An emergency stop button sits on the outer face of each gantry post of a driverless truck. Its contact block is too big for the button's own hole, so the post has a large window. A cover is needed that carries the button.

- Post face: 60 wide and upright, with a round window of 45.
- M3 threads in the post at ±21 across and ±34 up, from the window's centre.
- Button: 22 mm type to IEC 60947-5-1, which needs a 22.3 hole on the window's centre. Its collar is 29.5 across, and a ring nut clamps it from behind.
- People will hit the button hard with the flat of the hand.
- The cover must not stick out past the post's sides.
- Two per truck, 240 a year, indoors.

A blow on the button goes from its collar into the plate and on to the post round the window. Only (45 − 29.5) / 2 = 7.75 mm of plate is unsupported in between, so 2 mm of S235 is stiff enough, and the ring nut can clamp it easily.

I make it 56 by 84 mm. The width overlaps the window by 5.5 mm a side and stays 2 mm inside each edge of the post. The height leaves just over 6 mm of metal beyond the screw holes. These are 3.4 mm, so that four M3 screws find their threads without force. Corners of 3 mm radius don't catch on clothing.

It is laser-cut flat with all its holes and powder coated in yellow, not in the truck's grey, as ISO 13850 asks for a yellow background behind the red button. With button, nut and contacts fitted on the bench, it goes onto the post as one unit.

The part in OpenSCAD (millimetres):

```openscad
// Stop plate.

$fn = 96;

eps = 0.01;
clear_3 = 3.4;
panel_hole = 22.3;  // IEC 60947-5-1 hole for 22 mm buttons
post_d = 60;
stop_plate_t = 2;
stop_plate_h = 84;
stop_screws = [for (u = [-21, 21], v = [-34, 34]) [u, v]];


module rectangle(u0, u1, v0, v1, r) {
    translate([u0 + r, v0 + r])
        offset(r = r)
            square([u1 - u0 - 2 * r, v1 - v0 - 2 * r]);
}


module holes(d, points = [[0, 0]]) {
    for (p = points)
        translate([p[0], p[1], -eps])
            cylinder(d = d, h = stop_plate_t + 2 * eps);
}


module stop_plate() {
    difference() {
        linear_extrude(stop_plate_t)
            rectangle(2 - post_d / 2, post_d / 2 - 2, -stop_plate_h / 2, stop_plate_h / 2, 3);
        holes(panel_hole);
        holes(clear_3, stop_screws);
    }
}


stop_plate();
```
